This is the rear half of the stand of a benchtop tape winder; it holds the electrics and carries the winding head, on which a hand may press with 40 N, 91 mm ahead of the bracket's rear face. From the middle of the whole stand's foot (X along, Y rearward, Z up), it meets a base with M6 threads at x ±22.5 and ±67.5, y 46.5; a front cover on the plane y −19.5, with M5 screws at x −66 and 92.5, z 113.5; and the head's bracket, 77 wide and 20 thick, x −4.9 to 72.2, z 103 to 120, with M5 threads at x 0 and 42, z 111.5. It also takes a 22.3 mm stop button (rear, x −47, z 61), a C14 inlet of 27.5 x 47.5 and a 12.2 mm socket (end x 100, y 9.5, z 42 and 85), a 109 x 52 supply and an M4 earth screw (x 56, y −8) on the floor, a driver plate on two M4 screws (rear wall, x −10.5 and 32.5, z 84.5) and a 43 x 73 panel leaning 20°; 200 are needed a year.

Everything mounts on one piece, so I mill it from a block of 6061-T6 and anodise it. The film insulates and the mains earth needs bare metal, so the tapped holes and a 12 mm circle on the floor round the earth screw's hole are masked. At 200 a year milling needs no casting tools.

It opens at the front cover's plane, so one pocket, 53.5 mm deep, takes most of the electrics, and the cover's hollow the rest. Its main corners have 8.5 mm radii, which a 16 mm cutter can follow.

The roof is 17 mm thick where the head hangs on it. The bracket stands in a notch through the roof's front part and is screwed to what remains behind. The screws lie 8.5 mm above the seat's lower edge, so the hand load pulls them with 40 × 91/8.5 = 430 N, which even one M5 bears easily.

The rear wall and the inlet's end wall are 5 mm, the leaning panel wall is 6 mm and the floor 8 mm. The wall is thinned to 2 mm round the pedal socket. A 25 mm high flange along the rear takes four M6 screws with sunk heads.

CAD program (CadQuery, mm):

```python
"""Pedestal body."""

import math
import cadquery as cq


def polar(r, angle, about=(0, 0)):
    return about[0] + r * math.cos(math.radians(angle)), about[1] + r * math.sin(math.radians(angle))


def grid(dx, dy, about=(0, 0)):
    return [(about[0] + i * dx / 2, about[1] + j * dy / 2) for i in (-1, 1) for j in (-1, 1)]


PITCH = {2.5: 0.45, 3: 0.5, 4: 0.7, 5: 0.8, 6: 1}
CLEAR = {2.5: 2.9, 3: 3.4, 4: 4.5, 5: 5.5, 6: 6.6}
CAP_HEAD = {3: (5.5, 2.5), 4: (7, 3), 5: (8.5, 4), 6: (10, 5)}  # ISO 4762: head, key
SUNK_HEAD = 2.24  # head diameter over thread diameter
PED_L, PED_H, PED_KNEE, PED_LEAN, PED_TOP_R = 200, 120, 43, 20, 3
PED_SEAM = -19.5
PED_REAR = 39
PED_EDGE, SEAM_EDGE, EDGE_RUN_OUT = 0.8, 0.3, 2
FLANGE_Y, FLANGE_H, FLANGE_SINK = 55, 25, 7
EDGE_END = FLANGE_H + EDGE_RUN_OUT + 0.3
FLANGE_PITCH, FLANGE_SCREW_Y = 45, 46.5
FLANGE_SCREW_X = [(k - 1.5) * FLANGE_PITCH for k in range(4)]
PED_SCREWS = [(-66, 113.5), (92.5, 113.5)]
PED_THREAD = 12
PED_WALL, PED_FLOOR, PED_ROOF, PANEL_ROOF, PANEL_WALL, PED_POCKET_R = 5, 8, 17, 11, 6, 8.5
DORMER_RUN, DORMER_RADII = 10, (3, 6.5)  # the roof rises over the panel board
OVERLAY_W, OVERLAY_H, OVERLAY_T, OVERLAY_R, OVERLAY_GAP = 43, 73, 0.5, 3, 0.5
OVERLAY_Y, OVERLAY_UP = 10, 39  # across the pedestal, and up its slope from the knee
DISPLAY_W = 30.5
DISPLAY_H = 16
DISPLAY_AT = (0, 16.5)
KEY_W = 8
KEY_HOLE, DISPLAY_WINDOW, WINDOW_R = KEY_W + 2 * OVERLAY_GAP, (DISPLAY_W + 2, DISPLAY_H + 2), 2.2  # under the overlay
KEYS = grid(26.5, 22, (0, -9))
PANEL_BOARD_AT = (0, -2)
PANEL_SCREW_PITCH = (36, 57)
PANEL_SCREWS = grid(*PANEL_SCREW_PITCH, PANEL_BOARD_AT)
STOP_AT = (-47, 61)
STOP_HOLE = 22.3
DRIVER_SCREWS = [(-10.5, 84.5), (32.5, 84.5)]
SUPPLY_AT = (-10, 4)
SUPPLY_HOLES = (98, 33)
SUPPLY_SCREWS = grid(*SUPPLY_HOLES, SUPPLY_AT)
INLET_AT = (9.5, 42)
INLET_CUT = (27.5, 47.5)
INLET_CUT_R = 2
INLET_SCREWS = (-20, 20)
PEDAL_AT = (9.5, 85)
PEDAL_HOLE = 12.2
PEDAL_RECESS = 24
PEDAL_WALL = 2
EARTH_AT = (56, -8)
AXIS_X, AXIS_Z, HEAD_TILT = -3, 233.5, 15
MOTOR_REACH, MOTOR_ANGLE = 71.8, -41  # from the head's axis to its motor, whose X places the bracket's notch
MOTOR_X, MOTOR_Z = polar(MOTOR_REACH, MOTOR_ANGLE - HEAD_TILT, (AXIS_X, AXIS_Z))
BRACKET_T, BRACKET_LEFT, BRACKET_RIGHT = 20, 42, 35
NOTCH_X, NOTCH_W = MOTOR_X + (BRACKET_RIGHT - BRACKET_LEFT) / 2, BRACKET_LEFT + BRACKET_RIGHT + 0.1
BRACKET_SCREWS, BRACKET_SCREW_SINK = [(0, 111.5), (42, 111.5)], 8.5
LEAN = math.radians(PED_LEAN)
PANEL_FACE = cq.Workplane(cq.Plane(
    origin=(-PED_L / 2 + OVERLAY_UP * math.sin(LEAN), OVERLAY_Y, PED_KNEE + OVERLAY_UP * math.cos(LEAN)),
    xDir=(0, -1, 0),
    normal=(-math.cos(LEAN), 0, math.sin(LEAN)),
))
END_FACE = cq.Workplane("YZ", origin=(PED_L / 2, 0, 0))
SEAM_FACE = cq.Workplane("XZ", origin=(0, PED_SEAM, 0))
REAR_FACE = cq.Workplane("ZX", origin=(0, PED_REAR, 0))  # takes (z, x)
UNDERSIDE = cq.Workplane("YX")  # takes (y, x)


def swap(points):
    return [(b, a) for a, b in points]


def outline(corners):
    """A polygon through (x, y, corner radius)."""
    points = [c[:2] for c in corners]
    sketch = cq.Sketch().polygon(points + points[:1])
    for x, y, r in corners:
        if r:
            sketch = sketch.reset().vertices(cq.selectors.NearestToPointSelector((x, y, 0))).fillet(r)
    return sketch.reset()


def slope_x(z, inset=0):
    return -PED_L / 2 + (z - PED_KNEE) * math.tan(LEAN) + inset / math.cos(LEAN)


def pedestal_profile():
    return outline([(-PED_L / 2, 0, 0), (PED_L / 2, 0, 0), (PED_L / 2, PED_H, PED_TOP_R), (slope_x(PED_H), PED_H, PED_TOP_R), (-PED_L / 2, PED_KNEE, 0)])


def pedestal_room():
    left, right, roof, dormer = PANEL_WALL - PED_L / 2, PED_L / 2 - PED_WALL, PED_H - PED_ROOF, PED_H - PANEL_ROOF
    step = MOTOR_X - BRACKET_LEFT - DORMER_RUN
    return outline([(left, PED_FLOOR, PED_POCKET_R), (right, PED_FLOOR, PED_POCKET_R), (right, roof, PED_POCKET_R), (step, roof, DORMER_RADII[0]),
                    (step - DORMER_RUN, dormer, PED_POCKET_R), (slope_x(dormer, PANEL_WALL), dormer, DORMER_RADII[1]),
                    (left, PED_KNEE - PANEL_WALL * math.tan(LEAN / 2), PED_POCKET_R)])


def pedestal_half():
    """The rear half of the pedestal, from the seam to its wall, with its flange, flange holes and pocket."""
    depth = PED_REAR - PED_SEAM
    half = SEAM_FACE.placeSketch(pedestal_profile()).extrude(-depth)
    half = half.faces(">Y").edges("not <Z").chamfer(PED_EDGE)
    half = half.faces("<Y").edges("not <Z").chamfer(SEAM_EDGE)
    flange = cq.Workplane(origin=(0, PED_REAR - PED_WALL, 0)).box(
        PED_L, FLANGE_Y - PED_REAR + PED_WALL, FLANGE_H, centered=(True, False, False))
    half = half.union(flange)
    half = half.faces(">Y").edges("not <Z").chamfer(PED_EDGE)
    # the wall's chamfer runs out above the flange
    filler = cq.Workplane(origin=(0, PED_REAR - PED_WALL, FLANGE_H)).box(
        PED_L, PED_WALL, EDGE_RUN_OUT + 0.2, centered=(True, False, False))
    cone = cq.Solid.makeCone(EDGE_RUN_OUT, 0, EDGE_RUN_OUT)
    run_outs = (
        cq.Workplane("XZ", origin=(0, PED_REAR, 0))
        .pushPoints([(end * (PED_L / 2 + EDGE_RUN_OUT - PED_EDGE), EDGE_END) for end in (-1, 1)])
        .eachpoint(lambda loc: cone.moved(loc), True)
    )
    half = half.union(filler).cut(run_outs)
    half = half.cut(SEAM_FACE.placeSketch(pedestal_room()).extrude(-(depth - PED_WALL)))
    return (
        half.copyWorkplane(cq.Workplane(origin=(0, 0, FLANGE_H)))
        .pushPoints([(x, FLANGE_SCREW_Y) for x in FLANGE_SCREW_X])
        .cboreHole(CLEAR[6], CAP_HEAD[6][0] + 1, FLANGE_SINK, FLANGE_H)
    )


body = pedestal_half()
body = (
    body.copyWorkplane(SEAM_FACE)
    .pushPoints(PED_SCREWS).hole(5, PED_THREAD)
    .pushPoints(PED_SCREWS).hole(5 - PITCH[5], PED_THREAD + 2 * PITCH[5])
)

# notch and screws for the motor bracket
notch = cq.Workplane(origin=(NOTCH_X, PED_SEAM, PED_H - PED_ROOF)).box(
    NOTCH_W, BRACKET_T, PED_ROOF, centered=(True, False, False))
body = (
    body.cut(notch)
    .copyWorkplane(REAR_FACE)
    .pushPoints(swap(BRACKET_SCREWS))
    .cboreHole(CLEAR[5], CAP_HEAD[5][0] + 1, BRACKET_SCREW_SINK, PED_REAR - PED_SEAM - BRACKET_T)
)

# rear wall: emergency stop and driver plate
body = (
    body.copyWorkplane(REAR_FACE)
    .pushPoints(swap([STOP_AT])).hole(STOP_HOLE, PED_WALL)
    .pushPoints(swap(DRIVER_SCREWS)).hole(CLEAR[4], PED_WALL)
)

# sloping wall: overlay recess, display window, key holes and M3 holes for the board
recess = (
    cq.Sketch()
    .rect(OVERLAY_W + 2 * OVERLAY_GAP, OVERLAY_H + 2 * OVERLAY_GAP)
    .vertices().fillet(OVERLAY_R + OVERLAY_GAP)
    .reset()
)
windows = (
    cq.Sketch()
    .push([DISPLAY_AT]).rect(*DISPLAY_WINDOW).reset()
    .push(KEYS).rect(KEY_HOLE, KEY_HOLE).reset()
    .vertices().fillet(WINDOW_R)
    .reset()
)
body = body.cut(PANEL_FACE.placeSketch(recess).extrude(-2 * OVERLAY_T))
body = body.cut(PANEL_FACE.placeSketch(windows).extrude(-PANEL_WALL))
body = body.copyWorkplane(PANEL_FACE).pushPoints(PANEL_SCREWS).hole(3, PANEL_WALL + 1)

# end wall: mains inlet and pedal socket
inlet = (
    cq.Sketch()
    .push([INLET_AT]).rect(*INLET_CUT).reset()
    .vertices().fillet(INLET_CUT_R)
    .reset()
)
body = (
    body.cut(END_FACE.placeSketch(inlet).extrude(-PED_WALL))
    .copyWorkplane(END_FACE)
    .pushPoints([(INLET_AT[0] + x, INLET_AT[1]) for x in INLET_SCREWS]).hole(3, PED_WALL)  # M3
    .pushPoints([PEDAL_AT]).cboreHole(PEDAL_HOLE, PEDAL_RECESS, PED_WALL - PEDAL_WALL, PED_WALL)
)

# floor: the supply's screws come from below; M4 for the earth screw
body = (
    body.copyWorkplane(UNDERSIDE)
    .pushPoints(swap(SUPPLY_SCREWS))
    .cskHole(CLEAR[3], SUNK_HEAD * 3, 90, PED_FLOOR)  # ISO 10642
)
body = (
    body.copyWorkplane(cq.Workplane(origin=(0, 0, PED_FLOOR)))
    .pushPoints([EARTH_AT])
    .hole(4, PED_FLOOR)
)

result = body
```
